- A drone's round rotor arm must be gripped at the body so that it can neither turn nor pull out. This part gives the arm a square end.
- Arm: aluminium tube, 22.225 mm outside.
- Two clamps, each 6.35 mm thick, have 25.5 mm square windows with 6 mm corner radii. Measured from the arm's inboard end, their middles are at 3.2 and 28.2 mm.
- M3 set screws come through both sides of each clamp, on its middle plane, and must reach into the tube.
- Rotor thrust: 60 N upward, 189 mm outboard of the outer clamp. The clamps react with 514 and 454 N.
- Outdoors, dry. 160 a year.

The tube is 22.2 mm and the windows 25.5, so only a thin shell fits between. I saw it from square aluminium bar, 25.4 mm over the flats, and bore it to 22.45. That leaves 1.5 mm of wall and about 0.11 mm all round for adhesive. The corners are rounded to 6 mm to suit the windows.

It is 37.35 mm long: both clamps, the space between them, and 6 mm beyond. Within those 6 mm the outside tapers to a 24 mm round, so the stiffness drops gradually where the bending moment enters the tube.

Cross holes of 3.1 mm on both clamps' middle planes let the set screws through into the tube, so the joint doesn't rest on glue alone. A 15 mm hole through top and bottom, between the clamps, lightens it.

The model, in build123d:

```python
"""Root sleeve."""

from collections import namedtuple
from build123d import *

Bore = namedtuple("Bore", "at along d depth kind sink blind", defaults=("plain", 0, False))
RIGHT = (-1, 0, 0)
FORE = (0, -1, 0)
STANDING = (Align.CENTER, Align.CENTER, Align.MIN)
PITCH = {2: 0.4, 2.5: 0.45, 3: 0.5, 4: 0.7, 5: 0.8, 6: 1}
COLLAR_THICK = 6.35
ROOT_COLLARS = (-189, -214)
SLEEVE_FLATS, SLEEVE_CORNER, SLEEVE_BORE, SLEEVE_LIP = 25.4, 6, 22.45, 24
ROOT_FLARE = 6
ROOT_END = ROOT_COLLARS[1] - COLLAR_THICK / 2
ROOT_SLEEVE = ROOT_COLLARS[0] - ROOT_END + COLLAR_THICK / 2 + ROOT_FLARE
ARM_PIN_HOLE = 3.1


def slab(x0, x1, y0, y1, z0, z1, corner, mode=Mode.ADD, on=Plane.XY):
    with BuildSketch(on.offset(z0)) as face:
        with Locations(((x0 + x1) / 2, (y0 + y1) / 2)):
            RectangleRounded(abs(x1 - x0), abs(y1 - y0), corner)
    extrude(face.sketch, z1 - z0, mode=mode)


def turned(profile, mode=Mode.ADD):
    with BuildSketch(Plane.XZ) as section:
        Polygon(*profile, align=None)
    revolve(section.sketch, Axis.Z, mode=mode)


def drill(bores):
    kinds = {}
    for hole in bores:
        kinds.setdefault(hole[2:], []).append(Plane(hole.at, z_dir=hole.along))
    for (d, depth, kind, sink, blind), mouths in kinds.items():
        with Locations(*mouths):
            Cylinder(d / 2, depth, align=STANDING, mode=Mode.SUBTRACT)
            if blind and kind != "plain":  # the pilot runs on past a thread or a reamed seat
                under = PITCH[d] if kind == "tap" else 0.2
                Cylinder((d - under) / 2, depth + max(3 * under, 1), align=STANDING, mode=Mode.SUBTRACT)
            if sink:
                Cone(sink / 2, 0, sink / 2, align=STANDING, mode=Mode.SUBTRACT)


def sleeve_pins(*places):
    return [Bore((0, SLEEVE_FLATS / 2, z), FORE, ARM_PIN_HOLE, SLEEVE_FLATS) for z in places]


ROOT_SLEEVE_BORES = [*sleeve_pins(*(r - ROOT_END for r in ROOT_COLLARS)), Bore((SLEEVE_FLATS / 2, 0, sum(ROOT_COLLARS) / 2 - ROOT_END), RIGHT, 15, SLEEVE_FLATS)]


def sleeve_flare(length, flare):
    return [(SLEEVE_LIP / 2, length), (16.5, length - flare)]


length = ROOT_SLEEVE
flare = ROOT_FLARE
bores = ROOT_SLEEVE_BORES

with BuildPart() as piece:
    slab(-SLEEVE_FLATS / 2, SLEEVE_FLATS / 2, -SLEEVE_FLATS / 2, SLEEVE_FLATS / 2, 0, length, SLEEVE_CORNER)
    turned([(SLEEVE_BORE / 2, 0), (SLEEVE_BORE / 2, length - 0.4), (SLEEVE_BORE / 2 + 0.4, length), *sleeve_flare(length, flare), (16.5, 0)], Mode.INTERSECT)
    drill(bores)

result = piece.part
```
